High on a warehouse truck, a signal lamp needs a guard against cartons that brush past, without hiding its light. Heights run from the lamp's foot. The lamp is 70 across at the foot, about 54 above, and 226 tall. Its bracket has upright cheeks with outer faces 86 apart, each drilled for an M5 screw 32 below the foot. A radio antenna, 26 across with an M5 stud 10 long, must stand on top of the guard, 20 to one side of the lamp's axis. A crossing 6 mm wire hoop will be joined under the guard's top; its feet stand on the bracket's plate, level with the lamp's foot and 42 to each side of the lamp's axis. The whole may reach 260 above the foot. Yearly need: 1,200.

Light must get out, so the guard is a narrow arch: flat bar 18 x 3, bent twice into an upside-down U. Flat bar also gives the antenna a seat and the screws a face, which round wire wouldn't.

The legs stand 86 apart inside, directly on the bracket's cheeks, and clear the lamp's foot by 8. The top's underside is at 239. The antenna's stud then ends 6 above the lamp. The two screws share one axis, and alone would let the arch tip over it; the wire hoop's feet, on the bracket's plate, stop that.

S235 bends cleanly to the 4.5 inside radius and welds to the wire. Holes of 5.5 take the M5 screws and stud.

Sideways, the 3 mm bar is weak: a hard knock will bend it. I accept that, as the guard is cheap and comes off with two screws.

The model, in build123d:

```python
"""Guard strap."""

from math import acos, sin, tan
from build123d import *

ADD, CUT = Mode.ADD, Mode.SUBTRACT
LAMP_Z = 2228
LAMP_BRACKET_HALF = 43
GUARD_TOP = 2470
GUARD_SCREW_Z = 2196
GUARD_T = 3
STRAP_W = 18
PUCK_Y = 20


def moved(points, by):
    return [(p[0] + by[0], p[1] + by[1], *p[2:]) for p in points]


def box_of(x0, x1, y0, y1, r=0):
    return [(x0, y0, r), (x1, y0, r), (x1, y1, r), (x0, y1, r)]


def centred(w, h, r=0, at=(0, 0)):
    return moved(box_of(-w / 2, w / 2, -h / 2, h / 2, r), at)


def rounded(points, radii, closed):
    """Lines and arcs along the points, each corner rounded to its radius."""
    marks = []
    for k, (p, r) in enumerate(zip(points, radii)):
        if not r:
            marks.append([p])
            continue
        back, on = (points[k - 1] - p).normalized(), (points[(k + 1) % len(points)] - p).normalized()
        half = acos(back.dot(on)) / 2
        marks.append([p + back * (r / tan(half)), p + (back + on).normalized() * (r / sin(half) - r), p + on * (r / tan(half))])
    edges = []
    for mark, following in zip(marks, marks[1:] + [marks[0] if closed else None]):
        if len(mark) == 3:
            edges.append(Edge.make_three_point_arc(*mark))
        if following and (following[0] - mark[-1]).length > 1e-6:
            edges.append(Edge.make_line(mark[-1], following[0]))
    return Wire(edges)


def contour(corners, z=0):
    """A closed wire through corners (x, y) or (x, y, radius)."""
    return rounded([Vector(c[0], c[1], z) for c in corners], [c[2] if len(c) > 2 else 0 for c in corners], True)


def route(corners):
    """An open wire through corners (x, y, z) or (x, y, z, radius)."""
    return rounded([Vector(c[:3]) for c in corners], [c[3] if len(c) > 3 else 0 for c in corners], False)


def bosses(d, points, z0, z1, plane=Plane.XY, mode=ADD):
    with Locations(*(plane.location * Pos(p[0], p[1], (z0 + z1) / 2) for p in points)):
        Cylinder(d / 2, abs(z1 - z0), mode=mode)


def holes(d, points, z0, z1, plane=Plane.XY):
    bosses(d, points, z0, z1, plane, CUT)


def side(y):
    """Seen from the near side: x forward, y up; thickness runs from y toward -y."""
    return Plane((0, y, 0), (1, 0, 0), (0, -1, 0))


SIDE = side(0)
STRAP_LEG = [(0, -LAMP_BRACKET_HALF - GUARD_T / 2, GUARD_SCREW_Z - LAMP_Z - 12), (0, -LAMP_BRACKET_HALF - GUARD_T / 2, GUARD_TOP - LAMP_Z - GUARD_T / 2, 6)]
STRAP_PATH = STRAP_LEG + [(x, -y, *rest) for x, y, *rest in reversed(STRAP_LEG)]

path = route(STRAP_PATH)
with BuildPart() as part:
    sweep(Pos(path @ 0) * Face(contour(centred(STRAP_W, GUARD_T))), path)
    holes(5.5, [(0, GUARD_SCREW_Z - LAMP_Z)], -50, 50, SIDE)
    holes(5.5, [(0, PUCK_Y)], 0, GUARD_TOP)

result = part.part
```
